- First gear of a 96:1 reduction that lifts balls in a sports machine.
- Sits on a motor spindle that stands 10 mm out from the motor's face. The spindle's knurl measures about 2.33 mm over its crests.
- A wall covers the first 2.5 mm from that face.
- Drives a nylon gear: 56 teeth, module 0.6, 20°, profile shift -0.25, centre distance 21.0 mm, teeth from 4.8 to 8.8 mm off the motor's face.
- Free space to 19 mm off the face.
- Runs at 5,500 rpm in silicone grease; the output's 0.9 N m jam limit comes back as about 9.4 N mm.
- 3,000 a year.

With the centre distance and the mating gear given, 14 teeth follow: 0.6 x (14 + 56) / 2 = 21.0 mm. At 20° a gear with so few teeth is undercut at the root unless it is shifted by at least 0.18. I use +0.25, which also matches the other gear's -0.25.

The load is slight. 9.4 N mm at a 4.2 mm pitch radius is 2.2 N, so a moulded acetal gear will do, and acetal runs well on nylon. The teeth are 4.7 mm wide and overlap the mating gear's 4 mm at both ends.

The bore is 2.24 mm, so the knurl bites in by 0.045 mm a side. It is blind and 5.8 mm deep: pressed on until it stops on the spindle's end, the pinion is at the right height without a gauge. A 5.6 mm nose carries the bore on past the teeth.

The part in build123d (millimetres):

```python
"""Pinion. Its bore is blind, and stops on the spindle's end.

y = 0 is the end of the teeth toward the motor, 4.2 mm off the motor's face, and y runs away from the motor.
PLATE_Y and GEAR_Y are places along y in the frame of the machine's ball column, where the motor's face lies at PLATE_Y.
"""

import math
from build123d import *

DRAFT = 0.6
LEAD_IN = 0.7
MODULE, SHIFT, BACKLASH = 0.6, 0.25, 0.12
SMALL_TEETH = 14
SMALL_W = 5
GEAR_Y = {"main": 20, "second": 15.5, "first": 10.8, "pinion": 10.2}
PINION_BORE = 2.24
PLATE_Y = 6
SPINDLE_L = 10


def spot(axis, u, v, w):
    return Vector(*{"x": (w, u, v), "y": (u, w, v), "z": (u, v, w)}[axis])


def polar(r, angle, centre=(0, 0)):
    return centre[0] + r * math.cos(math.radians(angle)), centre[1] + r * math.sin(math.radians(angle))


def peg(d, axis, centre, a, b, draft=0):
    """A round feature of diameter d at a; it narrows toward b by the draft."""
    plane, length = Plane(spot(axis, *centre, a), z_dir=spot(axis, 0, 0, b - a)), abs(b - a)
    return Solid.make_cone(d / 2, d / 2 - length * math.tan(math.radians(draft)), length, plane) if draft else Solid.make_cylinder(d / 2, length, plane)


def mouth(d, axis, centre, face, inward, lead=LEAD_IN):
    """The lead-in of a hole of d, which runs from face toward inward (1 or -1)."""
    return peg(d + 2 * lead, axis, centre, face, face + inward * (lead + 0.2), 45)


def join(*features):
    add(list(features))


def cut(*features):
    add(list(features), mode=Mode.SUBTRACT)


def teeth(count, shift, a, b):
    """An involute spur gear about y, from a to b; its first tooth points along +x."""
    pitch = MODULE * count / 2
    base, tip, root = pitch * math.cos(math.radians(20)), pitch + MODULE * (1 + shift), pitch - MODULE * (1.25 - shift)
    involute = lambda r: math.tan(t := math.acos(min(base / r, 1))) - t
    thick = MODULE * (math.pi / 2 + 2 * shift * math.tan(math.radians(20))) - BACKLASH
    half = lambda r: math.degrees(thick / (2 * pitch) + involute(pitch) - involute(r))
    radii, edges = (root, (root + tip) / 2, tip), []
    flank = lambda k, side: [spot("y", *polar(r, 360 * k / count + side * half(r)), a) for r in radii]
    for k in range(count):
        rise, fall = flank(k, -1), flank(k, 1)[::-1]
        edges += [Edge.make_three_point_arc(*rise), Edge.make_line(rise[2], fall[0]), Edge.make_three_point_arc(*fall), Edge.make_line(fall[2], flank(k + 1, -1)[0])]
    return Solid.extrude(Face(Wire(edges)), Vector(0, b - a, 0))


depth = PLATE_Y + SPINDLE_L - GEAR_Y["pinion"]
with BuildPart() as pinion:
    join(teeth(SMALL_TEETH, SHIFT, 0, SMALL_W - 0.3), peg(5.6, "y", (0, 0), 1, depth + 1.5, DRAFT))
    cut(peg(PINION_BORE, "y", (0, 0), -1, depth), mouth(PINION_BORE, "y", (0, 0), 0, 1, 0.4))

result = pinion.part
```
